Users trim a gas flow by turning a needle valve through four turns with two fingers. The knob goes on the end of the needle.

- The needle ends in a knurl 4.6 mm in diameter and 8.5 long, behind which the stem is 4.9 mm.
- When the valve is shut, the face of a fixed hexagon, 14 mm across flats, lies 2 mm behind the start of the knurl. The knob mustn't touch it.
- Closing torque by hand: up to 0.3 N m. The knob mustn't slip or come off, and has no visible fastener.
- A decorative disc, 16 mm in diameter and 0.5 thick, is stuck flush into the front.
- Indoor use at 5 to 40 °C, wiped with detergent.
- 2,000 a year.

With no visible fastener allowed, the knob is pressed onto the knurl. PA6 suits that, since it yields round the knurl without cracking. It is injection moulded.

A moulded bore with draft would grip only at its narrow end. It is therefore moulded undersize, at 4.1 mm, and drilled out to a straight 4.5 mm, so the 4.6 mm knurl bites along its length. At 0.3 N m the knurl passes about 130 N at its surface; slip is to be tested.

The outside is 26 mm in diameter and 12 high, which brings the finger force down to 23 N. Six flutes, 1.8 mm deep, give the grip.

Solid nylon this thick would sink, so the back is cored out to 18 mm round a 9.5 mm hub. The rear edge stays 1.5 mm clear of the hexagon when shut. A recess 16.3 mm wide and 0.5 deep takes the disc.

The part in CadQuery (millimetres):

```python
"""Knob. z counts forward from its rear edge, which lies 0.5 behind the start of the knurl.
KNOB_AT and NEEDLE_END count from the valve's seat, with the valve shut."""

from math import radians, tan
import cadquery as cq

KNOB_D, KNOB_H, KNOB_AT, CAP_D, CAP_T = 26, 12, 30, 16, 0.5


def turned(*points):
    """A solid of revolution about z from (radius, z) points."""
    return cq.Workplane("XZ").polyline(points).close().revolve(360, (0, 0, 0), (0, 1, 0))


def peg(d, root, tip, draft=0):
    return turned((0, root), (d / 2, root), (d / 2 - abs(tip - root) * tan(radians(draft)), tip), (0, tip))


def bore(at, d, depth):
    tip = depth + d / 2 / tan(radians(59))
    return turned((0, 0), (d / 2, 0), (d / 2, depth), (0, tip)).translate(at)


KNURL_D = 4.6
NEEDLE_END = 39
KNOB_BORE = {"at": (0, 0, 1), "d": KNURL_D - 0.1, "depth": NEEDLE_END - KNOB_AT - 1}  # grips the needle's knurl


def knob_moulding():
    """The knob before drilling; its moulded 4.1 bore isn't drawn, since the drill takes it all away."""
    lobes = (
        cq.Sketch()
        .circle(KNOB_D / 2)
        .parray(KNOB_D / 2 + 5.2, 0, 360, 6)
        .circle(7, mode="s")
        .reset()
        .vertices()
        .fillet(1.5)
        .reset()
    )
    return (
        cq.Workplane("XY")
        .placeSketch(lobes)
        .extrude(KNOB_H, taper=1)
        .cut(peg(18, 0, KNOB_H - 3, 1))
        .union(peg(9.5, KNOB_H - 2, 1, 1))
        .cut(peg(CAP_D + 0.3, KNOB_H - CAP_T, KNOB_H + 1))
    )


result = knob_moulding().cut(bore(**KNOB_BORE))
```
